- First moving link of a robot arm that unlocks litter bins. It joins an upright turning axis to a level one and houses the second joint's motor.
- Datum: centre of the lower seam; z up, mm.
- Lower end: a metal collar, 79.2 outside, from z 0.25 to 22. Four M3 screws enter it radially at z 14.5, at 45°, and need a driver. Round the collar, up to z 10, stands the fixed skirt of the joint below, 84 outside; the link turns above it.
- Upper end: axis along y at z 118.75, seam at y −22. A metal ring of 84 diameter has its shoulder at y −10 and a 78 spigot on to y 2.
- Inside, from that seam: motor unit 74 diameter for 20, 72 to 23, 54 to 47, 44 to 51, 22 to 58.5. Wires run from the lower seam's centre to its back.
- Load: 23 N·m from the stretched arm, 54 N·m peak. The tool is 1,030 from the upper axis, and this link may add 2 mm of sag there.
- Rain and sun. Two a year.

The shape turns from a round end into a crosswise one and is hollow throughout. At two a year that suits powder printing in PA12 filled with glass beads, dyed black; no mould would pay.

Nylon is soft, so sag sets the wall. With 5.5 mm the middle is roughly a tube of 32 mm radius, I = π x 32³ x 5.5 = 566,000 mm⁴. At the 1.7 GPa of plain PA12, 23 N·m over 60 mm tilts it by 0.0014 rad, or 1.5 mm at the tool.

That holds at 20 °C. In summer sun a black print can reach 60 °C, where PA12 keeps about half its stiffness: the same sum then gives 3 mm, which is 1 mm too much. Hence the glass beads, which bring it to 3 GPa when cool; at half of that the sag is 1.7 mm. A 2.5 mm wall would give 3.7 mm.

Collar and ring are bonded in, with 0.2 mm of glue a side, so no screw bites in nylon. A print this wide may come out 0.3 mm tight: with 0.1 mm a side they might not go in, while 0.2 mm leaves 0.1 mm across at worst. Round both sockets the print stays solid. At 54 N·m the ring's bond sees only 0.5 MPa.

Four 7 mm holes let the collar's screws and their driver through. The seam side is drawn in to y −9.5, and a neck stands 0.5 mm out of it to meet the ring's shoulder. Opposite, the wall bulges to y 44, which leaves 2 mm behind the motor unit.

The part in CadQuery (millimetres):

```python
"""Shoulder shell, printed in PA12 filled with glass beads."""

import math
import cadquery as cq

SHOULDER_L = 118.75
SHOULDER_OFFSET = 22
SHOULDER_WALL = 5.5
RING_Z = (-10, 12)
BOND = 0.2  # of glue a side, since the print may come out 0.3 tight across
COLLAR_T = 2.6
RING_SPIGOT = (2, 24)
SHOULDER_ROWS = [
    (10.3, 42, -42, 0, 42, 2, 2),
    (34, 41.5, -41.5, 0, 41.5, 2, 2),
    (54, 39, -29, 2, 41, 2.2, 2.1),
    (74, 39, -9.5, 4, 42, 3.2, 2.3),
    (98, 42.5, -9.5, 4, 44, 4, 2.6),
    (SHOULDER_L, 44.5, -9.5, 4, 44, 4, 2.6),
]
LARGE_D = 74
HOUSING_H = 20
OUTPUT_BACK = -19.5
OUTPUT_SCREW_Z = -14.5
FACE_DOWN = cq.Location((0, 0, 0), (1, 0, 0), 180)


def half_section(*points):
    """Radius and height of a turned piece."""
    return cq.Workplane("XZ").polyline(points).close()


def turned(seat, *points):
    return half_section(*points).revolve(360, (0, 0, 0), (0, 1, 0)).val().moved(seat)


def disc(d, z0, z1, seat):
    return cq.Workplane("XY", origin=(0, 0, z0)).circle(d / 2).extrude(z1 - z0).val().moved(seat)


def link_section(z, half, inner, widest, outer, full_in, full_out):
    points = []
    for k in range(24):
        c, s = math.cos(k * math.pi / 12), math.sin(k * math.pi / 12)
        depth, full = (outer - widest, full_out) if s > 0 else (widest - inner, full_in)
        reach = (abs(c) ** full + abs(s) ** full) ** (-1 / full)
        points.append(cq.Vector(half * reach * c, widest + depth * reach * s, z))
    edge = cq.Edge.makeSpline(points[6:] + points[:6], periodic=True, parameters=list(range(25)))
    return cq.Wire.assembleEdges([edge])


def crown(row, way):
    """Rows that close a link in a round head about its cross joint."""
    z, radius, inner, widest, outer, full_in, full_out = row
    rows = []
    for angle in (15, 30, 45, 58, 70, 78, 84):
        rise = math.sin(math.radians(angle))
        rows.append((
            z + way * radius * rise,
            radius * math.cos(math.radians(angle)),
            widest - (widest - inner) * (1 - rise ** full_in) ** (1 / full_in),
            widest,
            widest + (outer - widest) * (1 - rise ** full_out) ** (1 / full_out),
            full_in + (2 - full_in) * rise ** 2,
            full_out + (2 - full_out) * rise ** 2,
        ))
    return rows


def evenly(rows, count=26):
    """Rows at even steps, on curves through the given ones that never overshoot them."""
    steps = [math.hypot(b[0] - a[0], max(abs(v - u) for u, v in zip(a[1:5], b[1:5]))) for a, b in zip(rows, rows[1:])]
    rates = [[(v - u) / h for u, v in zip(a, b)] for a, b, h in zip(rows, rows[1:], steps)]
    slopes = [rates[0], *([2 * p * q / (p + q) if p * q > 0 else 0 for p, q in zip(a, b)] for a, b in zip(rates, rates[1:])), rates[-1]]
    out = []
    for i in range(count):
        s, k = i * sum(steps) / (count - 1), 0
        while k < len(steps) - 1 and s > steps[k]:
            s, k = s - steps[k], k + 1
        t, h = s / steps[k], steps[k]
        out.append([
            (1 + 2 * t) * (1 - t) ** 2 * a + t * (1 - t) ** 2 * h * p + t * t * (3 - 2 * t) * b + t * t * (t - 1) * h * q
            for a, b, p, q in zip(rows[k], rows[k + 1], slopes[k], slopes[k + 1])
        ])
    return out


def link_body(rows, head, wall=0):
    """A smooth link through its rows, with a round head at the first (-1) or last (1); with a wall, the room inside."""
    def inward(k, i):
        a, b = rows[max(k - 1, 0)], rows[min(k + 1, len(rows) - 1)]
        return wall * math.hypot(1, (b[i] - a[i]) / (b[0] - a[0]))

    rows = [(r[0], r[1] - inward(k, 1), r[2] + inward(k, 2), r[3], r[4] - inward(k, 4), *r[5:]) for k, r in enumerate(rows)]
    rows = rows + crown(rows[-1], 1) if head > 0 else crown(rows[0], -1)[::-1] + rows
    return cq.Workplane(obj=cq.Solid.makeLoft([link_section(*r) for r in evenly(rows)]))


SHOULDER_SEAT = cq.Location((0, -SHOULDER_OFFSET, SHOULDER_L), (1, 0, 0), -90)
SEAM_GAP, COLLAR_Z = 0.3, (OUTPUT_BACK - 2.5, -0.25)
HOUSING_SOCKET, OUTPUT_SOCKET = (RING_Z[1], 27), (COLLAR_Z[0] - 2, RING_Z[0] - SEAM_GAP)
COLLAR_R = LARGE_D / 2 + COLLAR_T
RING_R = LARGE_D / 2 + 5


def keep_wall(room, seat, socket, grow=3.6):
    """Leaves a link solid round a socket."""
    return room.cut(disc(2 * (COLLAR_R + grow), socket[0] - 1, socket[1], seat))


def housing_socket(body, seat):
    """The neck and the bore for a joint ring's spigot."""
    bore, floor, neck = LARGE_D / 2 + RING_SPIGOT[0] + BOND, RING_SPIGOT[1] + 0.2, HOUSING_SOCKET[0]
    body = body.union(disc(2 * RING_R - 0.6, neck, HOUSING_H, seat))
    return body.cut(turned(
        seat,
        (0, 0),
        (bore + 0.5, 0),
        (bore + 0.5, neck),
        (bore, neck + 0.5),
        (bore, floor),
        (LARGE_D / 2 - 0.75, floor),
        (LARGE_D / 2 - 0.75, HOUSING_SOCKET[1]),
        (0, HOUSING_SOCKET[1]),
    ))


def output_socket(body, seat):
    """The neck and the bore for an output collar, with a way to each of its screws."""
    bore, floor, neck = COLLAR_R + BOND, COLLAR_Z[0], OUTPUT_SOCKET[1]
    body = body.union(disc(2 * RING_R - 0.6, OUTPUT_BACK + 3, neck, seat))
    body = body.cut(turned(
        seat,
        (0, 0),
        (bore + 0.5, 0),
        (bore + 0.5, neck),
        (bore, neck - 0.5),
        (bore, floor),
        (LARGE_D / 2 - 5, floor),
        (LARGE_D / 2 - 5, OUTPUT_SOCKET[0] - 1),
        (0, OUTPUT_SOCKET[0] - 1),
    ))
    way = cq.Workplane("YZ", origin=(COLLAR_R + 20, 0, OUTPUT_SCREW_Z)).circle(7 / 2).extrude(-20.25)
    for k in range(4):
        body = body.cut(way.rotate((0, 0, 0), (0, 0, 1), 45 + k * 90).val().moved(seat))
    return body


def make_shoulder_shell():
    room = link_body(SHOULDER_ROWS, 1, SHOULDER_WALL)
    room = keep_wall(room, FACE_DOWN, OUTPUT_SOCKET)
    room = keep_wall(room, SHOULDER_SEAT, HOUSING_SOCKET)
    shell = link_body(SHOULDER_ROWS, 1).cut(room)
    shell = output_socket(shell, FACE_DOWN)
    return housing_socket(shell, SHOULDER_SEAT)


result = make_shoulder_shell()
```
